- Core of a driven wheel for an indoor transport robot: it joins a gearbox's output flange to a polyurethane tread.
- Datum: the flange's face on the wheel's axis, outboard positive.
- Flange: 70 mm across, with a 30 mm pilot 6 mm long and six M8 threads, 15 mm deep, on a 52 mm circle.
- The tread is moulded onto a cylinder 184 mm in diameter, from 0 to 50 mm.
- Wheel load 1.4 kN, or about 2 kN with the payload off centre, acting at 25 mm. Torque 43 N m continuous, 110 N m peak, in both directions.
- Static charge must pass from tread to flange.
- Dry, dusty halls.
- Quantity: 2,000 a year.

At 2,000 a year a sand casting in A356 gives the rim, web and boss close to shape; turning from solid would cut most of a 184 mm billet to chips. Bare aluminium also conducts the charge.

The 12 mm web stands at 25 mm, in the tread's middle plane, so the wheel load runs straight into it without bending the rim. Six 25 mm holes lighten it and leave 33 mm of metal between them. The rim is about 8 mm thick at its edges and thicker at the web.

The boss is 33 mm long, so M8 screws 45 mm long reach 12 mm into the flange. At peak torque each must hold 110/(6 × 0.026) = 705 N, which clamping friction carries.

The casting has 2 mm of stock on the rim and end faces, and a solid middle. Faces and bore are turned, then the holes are drilled.

CAD program (build123d, mm):

```python
"""Wheel hub. Z points outboard; z = 0 is the tread's middle plane, so the flange's face is at z = -25."""

import math
from build123d import *

WHEEL_W = 50
WHEEL_RIM_D = 184
WHEEL_BOLT_R, WHEEL_PILOT, WHEEL_BOSS_L, WHEEL_WEB = 26, 30, 33, 12
WHEEL_HOLE_R, WHEEL_HOLE_D = 58, 25


def cos(degrees):
    return math.cos(math.radians(degrees))


def sin(degrees):
    return math.sin(math.radians(degrees))


def polar(radius, degrees):
    return (radius * cos(degrees), radius * sin(degrees))


def ring_of(radius, count, start=0):
    return [polar(radius, start + k * 360 / count) for k in range(count)]


CLEAR = {3: 3.4, 4: 4.5, 5: 5.5, 6: 6.6, 8: 9, 10: 11}
UNDER = (Align.CENTER, Align.CENTER, Align.MAX)


def above(points, z):
    """Places on a face that looks up; a place's z points out of the metal."""
    return [Pos(x, y, z) for x, y in points]


def bore(places, d, depth):
    with Locations(*places):
        Cylinder(d / 2, depth, align=UNDER, mode=Mode.SUBTRACT)


def turned(*profile):
    """A solid of revolution about Z from corners (radius, z) or (radius, z, chamfer)."""
    with BuildPart(mode=Mode.PRIVATE) as body:
        with BuildSketch(Plane.XZ) as section:
            Polygon(*[p[:2] for p in profile], align=None)
            for r, z, size in (p for p in profile if len(p) > 2):
                chamfer(section.vertices().sort_by_distance((r, z, 0))[0], size)
        revolve(axis=Axis.Z)
    return body.part


def wheel_casting():
    """The hub as cast, with 2 mm of stock on the faces that are turned."""
    side, web, rim, boss = WHEEL_W / 2 + 2, WHEEL_WEB / 2, WHEEL_RIM_D / 2 + 2, WHEEL_BOSS_L - WHEEL_W / 2 + 2
    return turned((0, -side), (36, -side), (38, -web, 3), (rim - 12, -web, 3), (rim - 10, -side), (rim, -side), (rim + 1, 0), (rim, side), (rim - 10, side), (rim - 12, web, 3), (40, web), (36, boss), (0, boss))


side, web, rim, boss = WHEEL_W / 2, WHEEL_WEB / 2, WHEEL_RIM_D / 2, WHEEL_BOSS_L - WHEEL_W / 2
with BuildPart() as hub:
    add(wheel_casting())
    add(turned((WHEEL_PILOT / 2, -side, 0.5), (rim, -side), (rim, side), (60, side), (60, boss), (WHEEL_PILOT / 2, boss)), mode=Mode.INTERSECT)
    bore(above(ring_of(WHEEL_BOLT_R, 6), boss), CLEAR[8], WHEEL_BOSS_L)
    bore(above(ring_of(WHEEL_HOLE_R, 6, 30), web), WHEEL_HOLE_D, WHEEL_WEB)

result = hub.part
```
